Each fork of the pallet truck has a lift lever made of two plates, and this part is the lever's bearing housing. It joins both plates and turns on a fixed pin.

Measured from the fork spars' mid-plane: the spars' facing sides are at ±54 mm and hold a pin of 20 mm. The lever plates are 12 thick, with their inner faces at ±13.5. We stock lined bushes of 20 bore, 23 outside and 25 long.

The lever swings 33° at each lift, about 20 times an hour. With full load the pin takes 34 kN across its axis, half from each plate. Dust gets in, and nobody will grease it. Two per truck, 400 a year.

The load enters close to the middle and leaves at the spars, so I make the hub as long as the gap allows: 106 mm, with 1 mm free at each end. A bush sits at each end, next to the spar, which keeps the pin's bending small. The two bushes carry 34 kN on 2 x 20 x 25 mm, or 34 MPa, and need no grease.

The hub itself bends between plates and bushes: 17 kN x 21 mm = 357 N m. A tube of 32 outside and 23 bore has a section modulus of 2,360 mm³, so it sees 151 MPa. That suits S355, which also welds well to the plates.

It is a plain turned sleeve. Welding draws the bore out of true, so it is reamed to 23 afterwards. Lead-ins of 0.5 mm at both mouths start the bushes straight.

CAD program (build123d, mm):

```python
"""Lever hub."""

from build123d import *

LEAD_IN = 0.5
SPAR_GAP = 108
CLEVIS_PLAY = 1
BUSH_D = 23
HUB_D = 32
LEVER_HUB_L = SPAR_GAP - 2 * CLEVIS_PLAY
CUT = Mode.SUBTRACT
ON_BASE = (Align.CENTER, Align.CENTER, Align.MIN)


def plan(z=0):
    """Sketch plane with x and y."""
    return Plane.XY.offset(z)


def bosses(plane, places, d, high, mode=Mode.ADD):
    """Cylinders that stand on a plane; a negative height goes behind it."""
    with Locations(plane.offset(min(high, 0))):
        with Locations(*[tuple(p) for p in places]):
            Cylinder(d / 2, abs(high), align=ON_BASE, mode=mode)


def holes(plane, places, d, deep):
    bosses(plane, places, d, deep, CUT)


def seats(plane, places, d, deep):
    """Reamed through holes with a lead-in at both mouths."""
    holes(plane, places, d, deep)
    for level, radii in ((0, (d / 2 + LEAD_IN, d / 2)), (deep - LEAD_IN, (d / 2, d / 2 + LEAD_IN))):
        with Locations(plane.offset(level)):
            with Locations(*[tuple(p) for p in places]):
                Cone(*radii, LEAD_IN, align=ON_BASE, mode=CUT)


d = HUB_D
bore = BUSH_D
long = LEVER_HUB_L

with BuildPart() as tube:
    Cylinder(d / 2, long)
    chamfer(tube.edges().filter_by(GeomType.CIRCLE), LEAD_IN)
    seats(plan(-long / 2), [(0, 0)], bore, long)

result = tube.part
```
